- Plain bearing for the front end of a hardened pinion shaft in a servo.
- Datum: the floor of the gear pocket in the aluminium case.
- Seat: reamed Ø4.5 mm, 4.5 mm deep below the floor. Grease should be able to collect at its bottom.
- Journal: ground steel, Ø2.97 mm, 4.5 mm long. The shaft's shoulder, 0.35 mm above the floor, needs a thrust face.
- A large gear sweeps over the bush, 0.7 mm above the floor, and comes to within 2.45 mm of its axis.
- Up to 450 N radially at stall, at slow speed; up to 185 rpm when running free.
- Greased for life. 600 a year.

High load and slow turning suit a plain bronze bearing better than balls, for which there is no room round a 3 mm journal. Phosphor bronze is turned and reamed from bar.

The bore is Ø3 and the bush 4.5 mm long over all. At stall, 450 N / (3 × 4.45 mm) gives 34 MPa, which greased bronze bears at this speed. The outside is 4.52 mm, 0.02 mm tight in its seat. Pressing it in closes the bore a little, and leaves the journal about 0.02 mm of play.

A rim of Ø5.6 × 0.3 mm stops the bush on the pocket floor and gives the shoulder its thrust face, with 0.05 mm to spare. It also stays 0.4 mm below the passing gear. Below the rim the bush is 4.2 mm long, shorter than its seat, so a store of grease remains under it. Broken edges lead in both bush and journal.

The model, in CadQuery:

```python
"""Front bush."""

import cadquery as cq


class Bush:
    """A bronze bush with a rim; its length includes the rim."""

    def __init__(self, bore, d, rim_d, length):
        self.bore = bore
        self.d = d
        self.rim_d = rim_d
        self.length = length


FRONT_BUSH = Bush(3, 4.5, 5.6, 4.5)
BUSH_RIM = 0.3
BUSH_TIGHT = 0.02
EDGE_BREAK = 0.15

size = FRONT_BUSH

rim = cq.Workplane("XY").circle(size.rim_d / 2).extrude(BUSH_RIM)

liner = (
    cq.Workplane("XY")
    .circle((size.d + BUSH_TIGHT) / 2)
    .extrude(-(size.length - BUSH_RIM))
    .faces("<Z")
    .edges()
    .chamfer(EDGE_BREAK)
    .union(rim)
    .faces(">Z")
    .workplane(origin=(0, 0, BUSH_RIM))
    .cskHole(size.bore, size.bore + 2 * EDGE_BREAK, 90)
)

result = liner
```
